Two of these hold each motor's plate on a drone's arm. Datum: the tube's axis, with x along it, y sideways and z up; mm.

- The arm is a carbon tube, 16 across. The clamp slides on from the end and is then locked, and the motor must be set upright before locking.
- The motor plate, 1.5 thick, lies at z = 13. It has 2.9 holes for M2.5 screws at y = ±12.5.
- A speed controller lies against the clamp's underside at z = -10.5.
- The motor sits midway between two clamps 58 apart. It lifts with 9 N and reacts with 0.155 N m about the vertical, at 9,000 rpm.
- All screws must be reached from above, past the motor.
- 400 a year.

Lift is only 4.5 N a clamp. What matters is a firm grip and a thread that lasts, so the clamp is milled from flat 6061 bar, 6 mm thick.

One screw does two jobs. At y = 12.5 it passes through the plate and the upper ear, crosses a 1 mm slit and threads into the jaw below, so it closes the clamp and holds the plate together. The jaw gives it 5 mm of M2.5 thread. The other side has only a 5 mm tapped ear for the second plate screw. Both are driven from above.

The bore is 16.05 mm with chamfered mouths, to slide over the tube. Opposite the slit the wall is about 2.5 mm, thin enough to flex as the jaw closes. The underside is flat at z = -10.5 for the controller.

CAD program (build123d, mm):

```python
"""Tube clamp. Origin on the tube's axis, which runs along x; the slit side is +y."""

from build123d import *

M25_CLEAR = 2.9
CLAMP_T = 6
CLAMP_HALF = 15.5
CLAMP_TOP = 13
CLAMP_BORE, CLAMP_RING, CLAMP_STEP, CLAMP_JAW, CLAMP_EAR, CLAMP_LEAD_IN = 16.05, 10.5, 9, 5, 5, 0.4
CLAMP_SCREW_Y, CLAMP_SLIT, CLAMP_CORNER = 12.5, 1, 2.5
UP = (Align.CENTER, Align.CENTER, Align.MIN)


def clamp_outline():
    ear = CLAMP_TOP - CLAMP_EAR
    with BuildSketch() as face:
        Polygon((-CLAMP_HALF, CLAMP_TOP), (-CLAMP_HALF, ear), (-CLAMP_RING, ear), (-CLAMP_RING, -CLAMP_RING), (CLAMP_STEP, -CLAMP_RING), (CLAMP_STEP, -CLAMP_JAW),
                (CLAMP_HALF, -CLAMP_JAW), (CLAMP_HALF, CLAMP_TOP), align=None)
        fillet(face.vertices().filter_by(lambda v: (v.X, v.Y) in ((-CLAMP_RING, ear), (CLAMP_STEP, -CLAMP_JAW), (CLAMP_STEP, -CLAMP_RING))), CLAMP_CORNER)
        fillet(face.vertices().filter_by(lambda v: (v.X, v.Y) == (-CLAMP_RING, -CLAMP_RING)), 8)
        fillet(face.vertices().filter_by(lambda v: abs(v.X) == CLAMP_HALF), 0.8)
    return face.sketch


outline = clamp_outline()
with BuildPart() as clamp:
    extrude(Plane.YZ * outline, amount=CLAMP_T / 2, both=True)
    Cylinder(CLAMP_BORE / 2, CLAMP_T, rotation=(0, 90, 0), mode=Mode.SUBTRACT)
    chamfer(clamp.edges().filter_by(GeomType.CIRCLE).filter_by(lambda e: abs(e.radius - CLAMP_BORE / 2) < 0.01), CLAMP_LEAD_IN)
    with Locations((0, CLAMP_SCREW_Y, 0), (0, -CLAMP_SCREW_Y, CLAMP_TOP - CLAMP_EAR)):
        Cylinder(2.5 / 2, 2 * CLAMP_EAR + 4, mode=Mode.SUBTRACT)  # tapped M2.5
    with Locations((0, CLAMP_SCREW_Y, 0)):
        Cylinder(M25_CLEAR / 2, CLAMP_TOP, align=UP, mode=Mode.SUBTRACT)
    Box(CLAMP_T, CLAMP_HALF, CLAMP_SLIT, align=(Align.CENTER, Align.MIN, Align.MIN), mode=Mode.SUBTRACT)

result = clamp.part
```
